This block joins a mandolin's neck to its body and fills the scroll. From the middle of the neck's shoulder (x treble, y headward, mm; minus radius = hollow) the sides glue on along (43.5,-36.3) R-36 (30.7,-23.4) line (17.2,0); (-18.5,0) line (-25.3,-12.3) R-17.5 (-51.9,-17.2) R-15.5 (-57.4,-6.7); (-50.2,-4.9) R10.5 (-40.8,-10.7) R12 (-30.4,-4.5); (-30.6,-1) R25 (-48.5,28.7) R31 (-86.8,-7.6) R46 (-78.1,-26.4) R-42 (-69.4,-47.7). Top and back, 35 mm apart, each bring a 3 mm dowel, 4 mm deep at (0,-34); a 2.2 mm screw enters the top face 3.4 mm at (24.5,-23.5), tilted 5.5°; the neck's dovetail is 25.3 mm long with 14° flanks, 14 mm at its waist and 20.5 mm near its tip at the back, widening 3° a side toward the top, and 750 N of string pull acts on it 21 mm above the top face.

The neck levers on the block with 750 N × 38.5 mm = 29 N·m about its mid-height. Over an arm of about 23 mm that pulls the dovetail's foot with some 1,250 N. The glued lower halves of two 12 mm flanks (420 mm²) carry it at 3 MPa of shear, which mahogany can take, and it is light for so large a block.

It is routed from 35 mm board. The mortise follows the tenon's flanks but is 0.5 mm deeper, so the taper wedges and the shoulders close before the tenon bottoms. About 17 mm of wood stays behind it.

The outline follows the sides. Where they leave a gap inside the scroll, a half circle of 3.7 mm radius closes the slot, wide enough for a 6 mm cutter. The inner edge is one straight line, as nothing mates there.

Dowel seats are 3.1 mm for a glue film, and the screw gets a 1.6 mm pilot, 6 mm deep.

The part in CadQuery (millimetres):

```python
"""Head block. The origin is at the tail end of the body, on its centre line: the neck's shoulder is at y = 309, and z runs from the back (0) to the top (35)."""

from math import cos, dist, radians, sin, tan
import cadquery as cq

DEPTH, EDGE, WALL = 45, 5, 2.3  # at the rim; edge of the plates and height of the binding; sides and binding
RIB = DEPTH - 2 * EDGE
JOINT_Y = 309  # shoulders of the neck
SLOT = [13.6, (19, -101), (17, -45)]
EYE = [(12, -45), (23, -29), (0.8, -166), (9, 52)]
CURL = [(9, 30), (9, 63)]
BOUT = [12, (45, 22.5), (163, 30)]
BASS = [(10.5, 77), (25, 88), (31, 117), (46, 26), (42, -77.5), (249, 12), (121, 65), *BOUT[::-1]]
POINT = [(3.5, -52.5), 27]
WAIST = [(44, -47.5), 31, (101, 49.5), 27, (43, -63)]
SHOULDER = [(36, -77), 25.6]
TIP_TURN = 129
THIN = 0.8  # the sides are veneer in the tight turns of the scroll, where the head block is built out under them
DOVETAIL_W, DOVETAIL_R, FLANK_L, FLANK_ANGLE = 14, 5.5, 12, 14  # at the narrowest, at the foot of the heel
DOVETAIL_TAPER, DOVETAIL_ROOM = 3, 0.5  # the flanks wedge in the head block and draw the shoulders tight; all else is clear
GLUE = 0.05  # glue line in the joints
DOWEL_D, DOWEL_L, DOWEL_IN, DOWEL_Y = 3, 6, 2, (9, 275)  # they locate top and back on the end blocks
BLOCK_END = 5
HEAD_BLOCK_REACH = 338
UPPER_BLOCK_REACH = 29
PITCH = 5.5
NUT_Y, NUT_Z = 496.5, -9.5
SCREW_PILOT = 1.6
GUARD_Z = -2.6
GUARD_SCREW = (24.5, -210.5)


def steps_of(steps):
    """Each step as (length, angle, signed radius)."""
    return [(s[0] * radians(abs(s[1])), s[1], s[0] * (1 if s[1] > 0 else -1)) if isinstance(s, tuple) else (s, 0, 0) for s in steps]


def run_length(steps):
    return sum(s[0] for s in steps_of(steps))


def share(step, part):
    return (step[0], step[1] * part) if isinstance(step, tuple) else step * part


def ahead(pose, steps):
    """Where the steps lead from pose (x, y, heading)."""
    x, y, heading = pose
    for length, angle, radius in steps_of(steps):
        chord = 2 * radius * sin(radians(angle / 2)) if angle else length
        x, y = x + chord * cos(radians(heading + angle / 2)), y + chord * sin(radians(heading + angle / 2))
        heading += angle
    return x, y, heading


def behind(pose, steps):
    """Where the steps must start to end at pose."""
    x, y, heading = ahead((*pose[:2], pose[2] + 180), [(s[0], -s[1]) if isinstance(s, tuple) else s for s in steps[::-1]])
    return x, y, heading - 180


def beside(pose, right=0):
    return pose[0] + right * sin(radians(pose[2])), pose[1] - right * cos(radians(pose[2]))


def path(pose, steps, right=0):
    """The lines (start, end) and arcs (start, middle, end) of the steps, offset to their right."""
    edges = []
    for step in steps:
        a, mid, b = (beside(ahead(pose, [share(step, part)]), right) for part in (0, 0.5, 1))
        if run_length([step]):
            edges.append((a, mid, b) if isinstance(step, tuple) else (a, b))
        pose = ahead(pose, [step])
    return edges


def flipped(edges):
    """The other half of a symmetric outline."""
    return [tuple((-x, y) for x, y in edge[::-1]) for edge in edges[::-1]]


def outline(items, height=0):
    """The closed wire through these lines, arcs and single points, with straight lines across the gaps."""
    at = items[0][0]
    wire = cq.Workplane("XY", origin=(0, 0, height)).moveTo(*at)
    for item in items:
        if dist(at, item[0]) > 1e-5:
            wire = wire.lineTo(*item[0])
        if len(item) == 2:
            wire = wire.lineTo(*item[1])
        elif len(item) == 3:
            wire = wire.threePointArc(item[1], item[2])
        at = item[-1]
    return wire.close()


def stretch(start, end):
    """(pose, steps) of the rim between two distances from the tail."""
    pose, at, steps = RIM_START, BASS_END, []
    for step in RIM:
        length = run_length([step])
        if length:
            before, upto = (min(max((d - at) / length, 0), 1) for d in (start, end))
            pose = ahead(pose, [share(step, before)])
            steps += [share(step, upto - before)] * (upto - before > 1e-6)
        elif at < start + 1e-6:
            pose = ahead(pose, [step])
        elif at < end - 1e-6:
            steps.append(step)
        at += length
    return pose, steps


RIM = [*SLOT, *EYE, *CURL, *BASS, *BOUT, *POINT, (0, TIP_TURN), *WAIST, (0, TIP_TURN), *SHOULDER]
RIM_START = behind((0, WALL, 0), SLOT + EYE + CURL + BASS)
BASS_END = -run_length(SLOT + EYE + CURL + BASS)
CURL_START = -run_length(CURL[1:] + BASS)
MAIN_START, BOUT_END = -run_length(BASS[1:]), run_length(BOUT)
LOWER_POINT = BOUT_END + run_length(POINT)
UPPER_POINT = LOWER_POINT + run_length(WAIST)
TREBLE_END = UPPER_POINT + run_length(SHOULDER)
NECK = cq.Location((0, NUT_Y, NUT_Z + DEPTH - EDGE), (-PITCH, 0, 0))  # in the block's frame
GUARD_PILOT = [(NECK * cq.Location((*GUARD_SCREW, GUARD_Z)), SCREW_PILOT, 19)]
RIM_FACES = [cq.Location((0, DOWEL_Y[1], RIB)), cq.Location((0, DOWEL_Y[1], 0), (0, 180, 0))]
HEAD_SEATS = [(face, DOWEL_D + 2 * GLUE, DOWEL_L - DOWEL_IN) for face in RIM_FACES]


def drill(place, d, depth):
    """The room that a drill with a 118 degree point leaves."""
    section = cq.Workplane("XZ").polyline([(0, 2), (0, -depth - 0.3 * d), (d / 2, -depth), (d / 2, 2)]).close()
    return section.revolve(360, (0, 0, 0), (0, 1, 0)).val().moved(place)


def flank(height, longer=0):
    """The treble half of the dovetail, from its shoulder inward, at a height over the foot of the heel."""
    x = DOVETAIL_W / 2 + DOVETAIL_R + height * tan(radians(DOVETAIL_TAPER))
    return path((x, JOINT_Y, 180), [(DOVETAIL_R, 90 + FLANK_ANGLE), FLANK_L + longer, (DOVETAIL_R, -90 - FLANK_ANGLE)])


def dovetail(height, longer=0):
    """From the treble shoulder round the tenon to the bass shoulder."""
    return flank(height, longer) + flipped(flank(height, longer))


def wedge(longer=0):
    """The tenon, or the mortise, over the height of the head block."""
    return cq.Solid.makeLoft([outline(dovetail(height, longer), height).val() for height in (0, RIB)], True)


def shoulder(pose):
    """Where a side's gluing face meets the shoulders of the neck."""
    return pose[0] + (JOINT_Y - pose[1]) / tan(radians(pose[2])), JOINT_Y


TREBLE_SHOULDER = shoulder(ahead(RIM_START, RIM))


def head_block_outline():
    treble = stretch(UPPER_POINT + UPPER_BLOCK_REACH + 1, TREBLE_END)
    slot, curl = path(RIM_START, SLOT, WALL - THIN), path(*stretch(CURL_START, MAIN_START - 3), WALL - THIN)
    bass_shoulder = shoulder((*slot[0][0], RIM_START[2]))
    a, b = slot[-1][-1], curl[0][0]
    eye = (a, ((a[0] + b[0] - b[1] + a[1]) / 2, (a[1] + b[1] + b[0] - a[0]) / 2), b)  # round-ended
    scroll = path(*stretch(MAIN_START, -HEAD_BLOCK_REACH))
    return outline([*path(*treble), (TREBLE_SHOULDER,), (bass_shoulder,), *slot, eye, *curl, *scroll, (beside(treble[0], -BLOCK_END),)])


block = head_block_outline().extrude(RIB)
for pilot in GUARD_PILOT + HEAD_SEATS:
    block = block.cut(drill(*pilot))
block = block.cut(wedge(DOVETAIL_ROOM))

result = block
```
